Background: a long shaft inside a robot's forearm carries the tool's rotation from a spur wheel in the elbow housing to a bevel gear at the wrist.

Positions along it, in mm from the wheel's rear face:
- spur wheel 0 to 14, bevel gear 787 to 802, both bored 15 and driven by 5 × 5 × 12 keys
- needle bearings for a 15 mm shaft, without inner rings, at 24 to 36, 206 to 222, 726 to 738 and 765 to 777
- a lip seal at 36 to 39
- thrust bearings inside both gears, so each gear must be held from its outer side by a 1 mm retaining ring

Free room beyond the gears is 9 mm behind the wheel and 5 mm ahead of the bevel gear. The shaft turns at up to 4400 rpm with 11 N m, both ways. Bearings and seal are pushed over its ends. 300 a year.

The needles roll directly on the shaft, so it must be hard, round and ground over most of its length. Hardened shafting is sold exactly like that at 15 mm. I cut it to 809 mm with an abrasive wheel, since its skin of about 60 HRC would blunt a saw, and add only tapered ends, keyways and grooves, by grinding and with carbide cutters.

Strength is no issue: 11 N m gives 16 × 11,000 / (π × 15³) = 17 MPa. Between the gears the shaft winds up by about 1.2 degrees. Whirling matters more. The longest span, 518 mm between needle centres, puts the critical speed near 6700 rpm, well above 4400.

Each keyway is 12 long and 3 deep, in the middle of its gear's seat. A groove 1.1 wide and 14.3 across lies just outside each gear for the retaining ring. The shaft runs on 4 mm behind the wheel and 3 mm ahead of the bevel gear, so the grooves have metal beyond them and both ends stay within the room.

Both ends taper by 0.5 mm on the radius over 2 mm, to lead in seal, needles and hubs.

The part in build123d (millimetres):

```python
"""J6 shaft. z runs forward from its rear end, which lies 4 mm behind the spur wheel's rear face."""

from collections import namedtuple
from math import dist
from build123d import *

FOREARM_LENGTH = 923
UP = Rot(0, 0, 0)
FRONT = Rot(0, 90, 0)


def steps(*lengths):
    """Points (radius, z) along a row of (diameter, from, to)."""
    return [(d / 2, z) for d, *ends in lengths for z in ends]


PRESS = 0.02
Key = namedtuple("Key", "wide high long sunk")  # DIN 6885
ROD_KEY = Key(5, 5, 12, 3)
Bearing = namedtuple("Bearing", "bore d wide")
AXK1528 = Bearing(15, 28, 4)
Clip = namedtuple("Clip", "groove rim thick slot")  # retaining rings and their grooves
SHAFT_CLIP_15 = Clip(14.3, 18.5, 1, 1.1)
Mitre = namedtuple("Mitre", "module teeth face bore front back hub key grip reliefs", defaults=[()])
J6_MITRE = Mitre(2, 20, 8, 15, 16, 31, AXK1528.d, ROD_KEY, PRESS)
MITRE_NOSE = J6_MITRE.front - 3  # a small mitre gear's shaft stands out for a circlip


def mitre_key_z(mitre):
    return (max([mitre.front, *(end for _, _, end in mitre.reliefs)]) + mitre.back) / 2


J6_WHEEL_WIDE = 14
J6_TAIL = 4
J6_WHEEL_X = 105
J6_SHAFT_X = J6_WHEEL_X - J6_TAIL
J6_APEX_Z = FOREARM_LENGTH - J6_SHAFT_X
J6_SHAFT_LONG = J6_APEX_Z - MITRE_NOSE
SHAFT_ENTRY = (0.5, 2)
J6_KEYS = (J6_TAIL + J6_WHEEL_WIDE / 2, J6_APEX_Z - mitre_key_z(J6_MITRE))
J6_GROOVES = (J6_TAIL - SHAFT_CLIP_15.slot, J6_APEX_Z - J6_MITRE.front)


def polygon(points, radius=0, rounded=None):
    """A closed outline; `rounded` names the corners that take the radius, all if left out."""
    with BuildSketch() as sketch:
        with BuildLine():
            Polyline(*points, close=True)
        make_face()
        if radius:
            fillet([v for v in sketch.vertices() if any(dist((v.X, v.Y), p) < 0.001 for p in rounded or points)], radius)
    return sketch.sketch


def slot(long, wide):
    with BuildSketch() as sketch:
        SlotOverall(long, wide)
    return sketch.sketch


def prism(place, sketch, long, mode=Mode.ADD):
    extrude(place * sketch, abs(long), dir=Plane(place).z_dir * (1 if long > 0 else -1), mode=mode)


def spun(sketch, place=UP, mode=Mode.ADD):
    """Revolves a half section (radius, z) about the z of its place."""
    revolve(place * (Plane.XZ * sketch), Axis(place.position, Plane(place).z_dir), mode=mode)


def cut_groove(d, wall, start, wide, place=UP):
    past = wall + (1 if wall > d else -1)
    spun(polygon(steps((d, start, start + wide), (past, start + wide, start))), place, Mode.SUBTRACT)


def key_seat(d, key, z):
    """The floor of a shaft's keyway, on its +x side."""
    return Pos(d / 2 - key.sunk, 0, z) * FRONT


def shaft_key(d, key, z, mode=Mode.SUBTRACT):
    prism(key_seat(d, key, z), slot(key.long, key.wide), key.high, mode)


def shafting(d, start, end):
    """The outside (radius, z) of a length of ground shafting, with a lead-in for seals, needles and hubs at each end."""
    less, long = SHAFT_ENTRY
    return [(d / 2 - less, start), *steps((d, start + long, end - long)), (d / 2 - less, end)]


with BuildPart() as shaft:
    spun(polygon([(0, 0), *shafting(J6_MITRE.bore, 0, J6_SHAFT_LONG), (0, J6_SHAFT_LONG)]))
    for z in J6_GROOVES:
        cut_groove(SHAFT_CLIP_15.groove, J6_MITRE.bore, z, SHAFT_CLIP_15.slot)
    for z in J6_KEYS:
        shaft_key(J6_MITRE.bore, ROD_KEY, z)

result = shaft.part
```
